Design the piece that joins a robot's forearm tube to the wrist housing. Datum: the housing's port face, z = 0, with the tube on the positive side.

- Port: bore 66 mm, 7 deep, face 72 across. Twelve countersunk M2.5 screws, 8 mm long, enter radially 3.5 mm behind the face, the first at 15°.
- Tube: outside 74 mm, its end at z = 0, with a 70 mm bore 20 mm deep.

At peak the joint passes 90 N m of bending and 54 N m of twist. The arm is sealed to IP54: a rubber band, stretched round the port once the screws are in, covers them and the seam up to the tube's end. The tube's outside stays exposed.

The arm's wires run through the middle. So do eight M5 cap screws and their key: they sit on a 46 mm circle at the tube's far end and are driven through this piece. Quantity: 500 a year.

Everything here is round, so I turn it from 6061-T6 and add the cross holes.

The bore follows from the M5 screws: 46 + 8.5 = 54.5 mm across their heads, so 56 mm lets them pass. That leaves a spigot 65.92 mm across with a 5 mm wall for the M2.5 threads. In bending the worst screw carries 4 × 90 / (12 × 0.066) = 455 N.

The piece seats on its shoulder at z = 0, and its nose stays 0.3 mm off the port's floor, so only one face decides the position.

The plug fills the tube's 20 mm seat. At 69.88 mm it leaves 0.06 mm all round for adhesive; the twist puts 0.35 MPa on the bond. Its wall thins to 3 mm, with a cone leading to the thicker nose. A solid 4 mm pin at z = 13 backs the bond. It is driven in wet with adhesive, so that its hole is sealed.

The model, in build123d:

```python
"""Forearm end."""

import math
from types import SimpleNamespace as Sizes
from build123d import *

FOOT_Z = 148  # the arm's mounting face over the bench
SHOULDER_HEIGHT, SHOULDER_OFFSET = 122, 140.5
UPPER_ARM, ELBOW_OFFSET, FOREARM = 408, 121.5, 376
WRIST_OFFSET = 102.5
YAW, LEAN, RISE = -13, 33, 35  # arm plane to rail, upper arm to upright, forearm to level
LEAD_IN = 0.5
PORT_PLAY = 0.08
BOND = 0.06
RELIEF = 0.3  # a link's spigot seats on one face, and its other face stands this far off
SIGNAL_ANGLE = 240
SCREW_PLATE = Sizes(web=1.5, play=0.4)  # under the output screws' heads
LARGE = Sizes(
    name="Large", d=118, wall=4, mouth=-60, end=-62, rim=47, top=77, cap_wall=2.5, cap_round=6, lug=(66, 5), blend=2,
    port_d=115, band_d=112, band_bore=111.2, neck=66, port=77, seam=-63.5,
    spigot_d=104, port_bore=100, port_n=16, port_m=4, port_screw=10,
    roller=(60, 90, 13), roller_z=-56, shim=0.3, out_seal=(68, 82, 5), recess=(54, -62),  # output bearing
    gear_d=110, gear_z=(-17, -3), gear_pcd=100, gear_m=5, gear_screw=70, teeth_d=81.3, spacer_bore=83, lip_bore=79, relief=1,  # circular spline
    cup_z=-40, boss=(26, 52, 6), out_pcd=40, out_m=8, out_screw=45, nut_t=12, screw_plate=5,  # flexspline
    bulkhead=(2, 33.5), channel=(46, 26, 5), lead_slot=(6, 10, 27),  # stator seat and wire ways
    stator=(63, 85), stack=(8, 26), winding=5, stator_stop=82, rotor_bore=51, drum=(12, 25),  # motor
    ball=(30, 42, 7), rear=(35, 44, 5), ball_z=(3, 27), ball_stop=39, shaft_seal=(35, 42, 4), washer=(40, 0.6, 2),  # motor bearings
    retainer=Sizes(d=62, t=4, lip=1.2, pcd=55, m=3, screw=8), stator_ring=87,
    shaft_bore=24, shoulders=(33, 38), cam_seat=28, brake_seat=34, ring_seat=(31, 50), shaft_end=53.5,
    clip=Sizes(t=1.5, groove=26.6, slot=1.6, edge=2.1, back=3.2, lug=(4, 4.7), hole=2, gap=4.2),  # DIN 471 28 x 1.5
    tube=(17, 20), tube_tip=19, tube_seal=(20, 27, 4), tube_ball=(20, 27, 4), grommet=(13, 9),
    plate_d=108, plate_top=37, brake=(85, 13), brake_pcd=77, brake_m=3, brake_screw=20,
    motor_ring=(38, 50), out_ring=35, ring_top=55.5, reader_top=57.5, reader_seat=52,  # encoders
    pillar_r=47.5, pillar=25, board_d=104, board_flats=(45, 44),
    bus=(*["+48V"] * 4, "CANH", "WRIST", *["GND"] * 4, "CANL", "RUN"), pegs=(-5.36, 5.36),  # the sockets' pins, pegs, bearing, reach and offset
    sockets=dict(tube=(180, 29, 0, -1), port=(0, 24, -20), motor=(0, 18, 24), brake=(SIGNAL_ANGLE, 36, 6), encoder=(SIGNAL_ANGLE, 36, -7)),
)
SMALL = Sizes(
    name="Small", d=76, wall=3.5, mouth=-43, end=-51, rim=30, top=60, cap_wall=2, cap_round=3, lug=None, blend=2,
    port_d=74, band_d=72, band_bore=71.5, neck=44, port=51, seam=-51.5,
    spigot_d=66, port_bore=62, port_n=12, port_m=2.5, port_screw=8,
    roller=(30, 55, 10), roller_z=-46.5, shim=0.3, out_seal=(38, 48, 4), recess=(32, -54),  # output bearing
    gear_d=70, gear_z=(-13.2, -5.7), gear_pcd=62, gear_m=3, gear_screw=50, teeth_d=50.8, spacer_bore=53, lip_bore=47, relief=0.5,  # circular spline
    cup_z=-34.5, boss=(16, 32, 4), out_pcd=24, out_m=4, out_screw=30, nut_t=7, screw_plate=SCREW_PLATE.web,  # flexspline
    bulkhead=(-2.5, 22), channel=(27.5, 16, 0.5), lead_slot=(4, 7, 16),  # stator seat and wire ways
    stator=(35, 50), stack=(5.5, 15.5), winding=4, stator_stop=48, rotor_bore=29, drum=(5, 16),  # motor
    ball=(17, 26, 5), rear=(25, 32, 4), ball_z=(-1.5, 17.5), ball_stop=23, shaft_seal=(20, 26, 3), washer=(28.8, 0.4, 1.4),  # motor bearings
    retainer=Sizes(d=44, t=3, lip=1, pcd=38, m=2.5, screw=6), stator_ring=52,
    shaft_bore=13, shoulders=(19.5, 27), cam_seat=16, brake_seat=24, ring_seat=(21, 35), shaft_end=38.5,
    clip=Sizes(t=1, groove=15.2, slot=1.1, edge=1.5, back=2.2, lug=(3.4, 3.7), hole=1.7, gap=3.3),  # DIN 471 16 x 1
    tube=(9, 12), tube_tip=11, tube_seal=(12, 18, 3), tube_ball=(12, 18, 4), grommet=(8, 6),
    plate_d=68, plate_top=25, brake=(48, 11), brake_pcd=41, brake_m=2.5, brake_screw=16,
    motor_ring=(26, 33), out_ring=25, ring_top=40, reader_top=41.5, reader_seat=36.5,  # encoders
    pillar_r=28.5, pillar=20, board_d=65, board_flats=(27, 28),
    bus=("+48V", "RUN", "CANH", "GND", "GND", "CANL"), pegs=(0,),  # the sockets' pins, pegs, bearing, reach and offset
    sockets=dict(tube=(150, 18.5, 0, -1), port=(0, 15, -13.5), motor=(0, 8, 14), brake=(SIGNAL_ANGLE, 21, 6), encoder=(SIGNAL_ANGLE, 21, -7)),
)
FORE_TUBE = Sizes(d=74, wall=3, seat_d=70, seat=20, plug_bore=56, mouth=64)  # seat and plug
FORE_PIN = Sizes(d=4, length=8, z=13)  # ISO 8740, solid and driven in wet with the adhesive, so that it seals its hole
BEND = Sizes(neck=68, wall=4.5, sections=5)
TOOL_END = Sizes(ledge=-63, ledge_bore=48, bore=62, end=-88, socket_z=-71, socket_angle=20, socket_face=35.5, screw_z=-83.5)
BEND_Z = ELBOW_OFFSET + LARGE.seam  # the forearm's axis over the bend's face
BEND_PORT = BEND.neck + SMALL.port - SMALL.neck
DOWN = (Align.CENTER, Align.CENTER, Align.MAX)


def polar(r, angle):
    return r * math.cos(math.radians(angle)), r * math.sin(math.radians(angle))


def radial(d, z, count, start):
    """Places round a cylinder, each with its z pointing outward."""
    return [Rot(0, 0, start + k * 360 / count) * Pos(d / 2, 0, z) * Rot(0, 90, 0) for k in range(count)]


def side_port(m):
    return Pos(m.port, 0, 0) * Rot(0, 90, 0)


def chamfered(corners):
    """(diameter, z) or (diameter, z, chamfer) corners as a closed line of (radius, z)."""
    spots, line = [Vector(c[0] / 2, c[1]) for c in corners], []
    for k, corner in enumerate(corners):
        ways = [(other - spots[k]).normalized() for other in (spots[k - 1], spots[(k + 1) % len(spots)])]
        line += [spots[k] + way * corner[2] for way in ways] if len(corner) > 2 else [spots[k]]
    return [(p.X, p.Y) for p in line]


def half_section(corners):
    with BuildSketch(Plane.XZ) as half:
        Polygon(*chamfered(corners), align=None)
    return half.sketch


def drill(places, d, depth):
    with Locations(*places):
        Cylinder(d / 2, depth, align=DOWN, mode=Mode.SUBTRACT)


FOOT_PORT = Pos(0, 0, SHOULDER_HEIGHT + LARGE.seam)


def spigot_screws(m):
    """Round a spigot that stands in a port, in that port's frame."""
    return radial(m.spigot_d, (m.neck - m.port) / 2, m.port_n, 180 / m.port_n)


BEND_INLET = Rot(180, 0, 0)
BEND_OUTLET = Pos(BEND_PORT, 0, BEND_Z) * Rot(0, 90, 0)
FORE_PINS = radial(FORE_TUBE.d, FORE_PIN.z, 1, 180)


def forearm_plug(nose, shoulder):
    """The piece's outside, from the spigot's nose to the mouth inside the tube."""
    t, spigot = FORE_TUBE, SMALL.spigot_d - PORT_PLAY
    return [(spigot, nose, LEAD_IN), (spigot, shoulder), (t.seat_d - 2 * BOND, shoulder), (t.seat_d - 2 * BOND, t.seat, LEAD_IN), (t.mouth, t.seat, LEAD_IN)]


def forearm_end_section():
    """It seats on its shoulder."""
    t, nose = FORE_TUBE, SMALL.neck - SMALL.port + RELIEF
    return [(t.plug_bore, nose, LEAD_IN), *forearm_plug(nose, 0), (t.mouth, 6), (t.plug_bore, 2)]


TOOL_PORT = Pos(0, 0, SMALL.seam)
ZENITH, OUT, RIGHT = Vector(0, 0, 1), Vector(*polar(1, YAW - 90)), Vector(*polar(1, YAW))
UPPER = RIGHT * polar(1, LEAN)[1] + ZENITH * polar(1, LEAN)[0]
FORE = ZENITH * polar(1, RISE)[1] - RIGHT * polar(1, RISE)[0]


def frame(origin, x_dir, z_dir):
    return Location(Plane(origin, x_dir=x_dir, z_dir=z_dir))


def within(places, spots):
    return [place * spot for place in places for spot in spots]


J1 = frame((0, 0, FOOT_Z + SHOULDER_HEIGHT), OUT, ZENITH)
J2 = frame(J1.position + OUT * SHOULDER_OFFSET, UPPER, OUT)
J3 = frame(J2.position + UPPER * UPPER_ARM, -UPPER, OUT)
J4 = frame(J3.position - OUT * ELBOW_OFFSET + FORE * FOREARM, -FORE, -OUT)
J5 = frame(J4.position + OUT * WRIST_OFFSET, -OUT, RIGHT)
J6 = frame(J5.position - RIGHT * WRIST_OFFSET, RIGHT, ZENITH)
LARGE.at, SMALL.at = [J1, J2, J3], [J4, J5, J6]
LARGE.out = [Pos(J1.position), frame(J2.position, ZENITH, OUT), frame(J3.position, FORE, OUT)]
SMALL.out = [frame(J4.position, RIGHT, -OUT), frame(J5.position, ZENITH, RIGHT), Pos(J6.position) * Rot(0, 0, 180 + TOOL_END.socket_angle)]
FOOT_AT, BEND_AT, TOOL_END_AT = Pos(0, 0, FOOT_Z), frame(J3.position + OUT * LARGE.seam, FORE, -OUT), SMALL.out[2]
LARGE.ports = [FOOT_AT * FOOT_PORT, *within(LARGE.at, [side_port(LARGE)]), BEND_AT * BEND_INLET]
SMALL.ports = [BEND_AT * BEND_OUTLET, *within(SMALL.at, [side_port(SMALL)]), TOOL_END_AT * TOOL_PORT]

with BuildPart() as end:
    revolve(half_section(forearm_end_section()), Axis.Z)
    drill(spigot_screws(SMALL), SMALL.port_m, 7)
    drill(FORE_PINS, FORE_PIN.d, FORE_PIN.length)

result = end.part
```
